- Holds a geared motor, 0.22 kg, inside a pump case and lets its belt be tensioned. Yearly need: 1,000.
- Datum: the motor's front face on its shaft; x out along the shaft, y toward the rear wall, z up.
- Motor: boss 10 across; M3 threads at y ±15, z 7. The body, 43 across, is centred at z 7 and lies behind the face.
- A 13 mm pulley fills x 3 to 22. The belt rises from it at x 15.5, 10 wide, y ±5.5, and pulls 35 N when tensioned.
- Rear wall: inner face at y 35.3. Two M3 screws come through its upright slots at x -11, z -6 and 12, and need threads here.
- The steel deck's underside is at z 35.3.
- The motor must rise 4.5 to enter the belt, then be forced down to tension it. Access is from below and from outside the rear wall.

Two planes have to be joined, the motor's face and the rear wall, so a bent plate does it: 2 mm DC01, laser-cut, bent twice and zinc-plated. The belt's 35 N acts 35 mm from the wall on a section 31 mm high: 35 × 35.3 / (2 × 31²/6) ≈ 4 MPa. The belt's offset from the plate adds about 12 MPa in twist, so strength is no issue.

A 10.2 mm pilot hole centres the motor on its boss. The rear flange runs back beside the motor and carries two clinch nuts, so the wall screws are driven from outside and the whole bracket slides in the wall's slots.

For tension, a tab of 13 × 16 mm is bent forward at z 24. A clinch nut in it takes a long set screw that pushes against the deck and forces the motor down. The tab ends 3 mm in front of the belt. Raised by 4.5 mm, it still stays below the deck.

CAD program (build123d, mm):

```python
"""Motor bracket. Origin: in the motor's face, on its shaft."""

from build123d import *

T = 1.2  # the case's rear wall
REAR_Y = 76
PANEL_Y = REAR_Y - T
M3_CLEAR = 3.4
M3_CLINCH = 4.2
AXIS_Y = 39.5
MOTOR_OFFSET = 7
MOTOR_BOLTS = 15
MOTOR_BOSS = 10
BRACKET_T, BRACKET_R, BRACKET_FRONT, BRACKET_LOW, BRACKET_HIGH, BRACKET_FLANGE = 2, 2, -21.5, -12, 19, 18.5
BRACKET_REAR, PILOT_HOLE = PANEL_Y - AXIS_Y, MOTOR_BOSS + 0.2
BRACKET_NUTS = [(-11, -6), (-11, 12)]
EAR_W = 13
EAR_L = 16
EAR_TOP = 24
JACK_X = 10.5
JACK_Y = BRACKET_FRONT + EAR_W / 2


def near(vertices, x, y):
    return vertices.sort_by_distance((x, y, 0))[0]


t, r = BRACKET_T, BRACKET_R
with BuildPart() as bracket:
    with BuildSketch(Plane.XY.offset(BRACKET_LOW)) as plan:  # plate and the flange on the rear wall
        Polygon((0, BRACKET_FRONT), (t, BRACKET_FRONT), (t, BRACKET_REAR), (-BRACKET_FLANGE, BRACKET_REAR), (-BRACKET_FLANGE, BRACKET_REAR - t), (0, BRACKET_REAR - t), align=None)
        fillet(near(plan.vertices(), t, BRACKET_REAR), r + t)
        fillet(near(plan.vertices(), 0, BRACKET_REAR - t), r)
    extrude(amount=BRACKET_HIGH - BRACKET_LOW)
    with BuildSketch(Plane.XZ.offset(-BRACKET_FRONT)) as ear:  # takes the tension screw
        Polygon((0, BRACKET_HIGH), (t, BRACKET_HIGH), (t, EAR_TOP - t), (EAR_L, EAR_TOP - t), (EAR_L, EAR_TOP), (0, EAR_TOP), align=None)
        fillet(near(ear.vertices(), 0, EAR_TOP), r + t)
        fillet(near(ear.vertices(), t, EAR_TOP - t), r)
    extrude(amount=-EAR_W)
    with BuildSketch(Plane.YZ):
        Circle(PILOT_HOLE / 2)
        with Locations(*[(s * MOTOR_BOLTS, MOTOR_OFFSET) for s in (-1, 1)]):
            Circle(M3_CLEAR / 2)
    with BuildSketch(Plane.XZ.offset(-BRACKET_REAR)):
        with Locations(*BRACKET_NUTS):
            Circle(M3_CLINCH / 2)
    with BuildSketch(Plane.XY.offset(EAR_TOP - t)):
        with Locations((JACK_X, JACK_Y)):
            Circle(M3_CLINCH / 2)
    extrude(amount=t, mode=Mode.SUBTRACT)

result = bracket.part
```
